The front bearing of a motor is dropped into its flange from outside, and this piece keeps it there. Datum: the floor of the flange's round recess, distances in mm forward.
- Recess: 49 across.
- Bearing: 35 outside, its front face at 1.9. The flat of the outer ring runs from radius 14.8 to 16.9; the inner ring, 21.4 across, turns.
- Push on the outer ring: 100 N forward. It must be clamped, whatever its width tolerance.
- Fixing: three M2.5 screws at radius 21.8, 120° apart, with 5 mm heads.
- A 15 mm shaft passes through. A hub may sit against its shoulder at 4.4, so keep everything below 4.0.
- In sight when the motor is unmounted; dry indoor air.
- 20,000 a year.

Only 2.1 mm is free between the bearing's face and the limit, too little for a cast lid with bosses. I press it from 0.91 mm DC01 sheet, drawn in one stroke, pierced and painted.

The middle is a dish that rests on the outer ring. Inside a diameter of about 29 it steps forward by another 0.5 mm, so it clears the turning inner ring. Its front then lies at 3.3, which leaves 1.1 mm to the shaft's shoulder. The hole is 20 mm, so it also covers the gap round the inner ring.

The rim is made to stand 0.2 mm off the recess floor. The screws therefore pull on the bearing and never bottom on the flange first. The rim is 48.5 across, 0.25 mm clear all round, and its 2.7 mm holes leave the screws little play. The dish's wall slopes at 65°, which suits a single draw.

The part in CadQuery (millimetres):

```python
"""Bearing cover.

Forward is -z, and z = 0 is the back of the rim, 0.2 in front of the recess floor.
RECESS_AT and FRONT_BEARING_AT are distances behind the flange's mounting face, which lies 1.4 in front of that floor.
"""

import math
import cadquery as cq

RECESS_AT = 1.4
FRONT_BEARING_AT = -0.5
CAP_T, CAP_D, CAP_HOLE = 0.91, 48.5, 20
CAP_CUP_D, CAP_WALL_ANGLE, CAP_STEP_D, CAP_STEP_H = 35, 65, 29, 0.5  # inside sizes
CAP_SCREW_R = 21.8
CAP_SCREW_HOLE = 2.7
CAP_AT = RECESS_AT - 0.2  # the rim stands off the floor, so that the screws clamp the outer ring whatever its width


def lean(depth, angle):
    return depth * math.tan(math.radians(angle))


def section(points, radii):
    """Half a section through (r, z) points, to revolve; radii rounds the corners, by their index."""
    half = cq.Sketch().polygon(points + points[:1])
    for k, radius in radii.items():
        half = half.reset().vertices(cq.selectors.NearestToPointSelector((*points[k], 0))).fillet(radius)
    return half.reset()


CAP_DEEP = CAP_AT - FRONT_BEARING_AT


def cap_faces(reach):
    """The two faces of the bearing cover, from the bore out to reach; z = 0 is the back of its rim."""
    bore, cup, step, t = CAP_HOLE / 2, CAP_CUP_D / 2, CAP_STEP_D / 2, CAP_T
    shift, low = t * math.tan(math.atan2(CAP_STEP_H, 0.9) / 2), -CAP_DEEP - CAP_STEP_H
    foot, wall = cup + lean(CAP_DEEP, 90 - CAP_WALL_ANGLE), lean(t, CAP_WALL_ANGLE / 2)
    back = [(bore, low), (step - 0.45, low), (step + 0.45, -CAP_DEEP), (cup, -CAP_DEEP), (foot, 0), (reach, 0)]
    front = [(bore, low - t), (step - 0.45 + shift, low - t), (step + 0.45 + shift, -CAP_DEEP - t), (cup + wall, -CAP_DEEP - t), (foot + wall, -t), (reach, -t)]
    return (back, {3: 0.9, 4: 0.6 + t}), (front, {3: 0.9 + t, 4: 0.6})


(back, back_radii), (front, front_radii) = cap_faces(CAP_D / 2)
radii = back_radii | {2 * len(back) - 1 - k: r for k, r in front_radii.items()}
cap = (
    cq.Workplane("XZ")
    .placeSketch(section(back + front[::-1], radii))
    .revolve(360, (0, 0, 0), (0, 1, 0))
    .copyWorkplane(cq.Workplane("XY"))
    .polarArray(CAP_SCREW_R, 0, 360, 3)
    .hole(CAP_SCREW_HOLE)
)

result = cap
```
